Instruments of up to 2.2 kg hang from this hard point in the keel of a small unmanned helicopter, on four M4 screws that come from below on a 50 mm square about the plate's centre. Above it, four M3 standoffs with tapped lower ends stand at 25 mm fore and aft and 18 mm to each side of that centre, and the plate sits in a belly opening of 68 × 66 mm, the longer side fore and aft, with nothing of its own allowed below its lower face. A hard landing pulls on it with about 250 N, it is exposed to rain and dirt, and the yearly need is 60.

Instruments change often and must seat flat, so the lower face has to be clean and the threads have to be metal. A 4 mm plate of 6061-T6, laser-cut and anodised, gives both, with almost six turns of M4 thread.

The outline of 66 × 64 mm leaves a 1 mm gap all round in the opening. The standoff screws are countersunk from below, so their heads lie flush under the instrument.

Each M4 thread lies only 7 mm from a standoff. A quarter of the 250 N then bends the plate with 62 × 7 = 434 N mm; across the strip beside the window, less the standoff screw's 6.7 mm head, that is about 13 MPa. The middle therefore carries little, and a 28 × 36 mm window takes it out.

CAD program (build123d, mm):

```python
"""Payload plate. The hard point: four M4 on a square of 50 take a gimbal or another load from below."""

from build123d import *

KEEL_Z = 156
BAR, BAR_HOLE = 10, 18
LOW_BAR_Z = KEEL_Z + BAR / 2
TRAY_T, TRAY_Z = 1.5, KEEL_Z + BAR
PACK = (168, 46, 68)
PACK_X = -205
STOP_X, STOP_Z = PACK[0] / 2 + BAR / 2 + 0.5, TRAY_Z + TRAY_T + PACK[2]
LEAD_ROOM = 24.5
PAYLOAD_X = 18
PAYLOAD_SQUARE = 50
PAYLOAD_PLATE = (66, 64, 4)
BARS = dict(camera=(-404, 219), nose=(-352, LOW_BAR_Z), beam_front=(-246, LOW_BAR_Z), beam_rear=(-178, LOW_BAR_Z), tray=(-112, LOW_BAR_Z),
            belly=(60, LOW_BAR_Z), deck=(170, LOW_BAR_Z), box_front=(140, 279), box_rear=(212, 279),
            payload_front=(PAYLOAD_X - PAYLOAD_SQUARE / 2, LOW_BAR_Z), payload_rear=(PAYLOAD_X + PAYLOAD_SQUARE / 2, LOW_BAR_Z),
            stop_front=(PACK_X - STOP_X, STOP_Z), stop_rear=(PACK_X + STOP_X + LEAD_ROOM, STOP_Z))
Z = Vector(0, 0, 1)


def facing(origin, z_dir, x_dir=None):
    return Location(Plane(origin, x_dir=x_dir, z_dir=z_dir))


STANDOFFS = [(BARS[bar][0] - PAYLOAD_X, s * BAR_HOLE) for bar in ("payload_front", "payload_rear") for s in (-1, 1)]
PAYLOAD_TAPS = [(sx * PAYLOAD_SQUARE / 2, sy * PAYLOAD_SQUARE / 2) for sx in (-1, 1) for sy in (-1, 1)]

with BuildPart() as plate:
    with BuildSketch():
        RectangleRounded(*PAYLOAD_PLATE[:2], 4)
        RectangleRounded(28, 36, 6, mode=Mode.SUBTRACT)
        with Locations(*PAYLOAD_TAPS):
            Circle(2, mode=Mode.SUBTRACT)
    extrude(amount=PAYLOAD_PLATE[2])
    with Locations(*[facing((x, y, 0), -Z) for x, y in STANDOFFS]):
        CounterSinkHole(1.7, 3.36, counter_sink_angle=90)

result = plate.part
```
